Spray mist that enters a drone's hollow arm must not reach the electronics in its hub. A stopper is needed inside the arm tube, whose bore is 37 mm, round three leads that already have plugs on both ends. From the tube's axis, two power leads of 4.2 mm lie at y = ±3.6 mm and a signal lead of 3.2 mm at y = -10 mm. It carries no load, is pushed in by hand and has to come out again for repairs; six go into each aircraft, 1,200 a year.

Since the plugs are already on, the stopper has to open to go round the leads. Closed-cell foam allows that with a single cut and needs no mould. I laser-cut it from 5 mm sheet.

The disc is 38 mm across, 1 mm more than the bore, so the tube squeezes it all round and holds it by friction. The three holes match the leads' diameters. One 0.3 mm slit starts at the upper power lead, runs through the other two holes and leaves at the rim, so all three leads go in from one side. The tube's squeeze then shuts the slit.

Between the two power leads 3 mm of foam remains, and 2.7 mm between the lower one and the signal lead. This stops splash and mist, not standing water.

CAD program (FreeCAD, mm):

```python
"""Tube bung."""

import FreeCAD as App
import Part
from FreeCAD import Vector

TUBE_D, TUBE_ID = 40, 37
BUNG_T = 5
BUNG_GRIP = 1
BUNG_SIGNAL_Y, BUNG_SLIT = -10, 0.3  # it opens at a slit to go round its three leads, and the tube squeezes it shut
ARM_LEAD_D = 4.2
SIGNAL_D = 3.2  # four cores of 28 AWG in a jacket
XT60 = (15.5, 8.2, 7.2)

bung = Part.makeCylinder((TUBE_ID + BUNG_GRIP) / 2, BUNG_T)
for y in (-XT60[2] / 2, XT60[2] / 2):
    bung = bung.cut(Part.makeCylinder(ARM_LEAD_D / 2, BUNG_T, Vector(0, y, 0)))
bung = bung.cut(Part.makeCylinder(SIGNAL_D / 2, BUNG_T, Vector(0, BUNG_SIGNAL_Y, 0)))
slit = Part.makeBox(BUNG_SLIT, TUBE_D, BUNG_T, Vector(-BUNG_SLIT / 2, XT60[2] / 2 - TUBE_D, 0))
bung = bung.cut(slit).removeSplitter()

result = bung
Part.show(result)
```
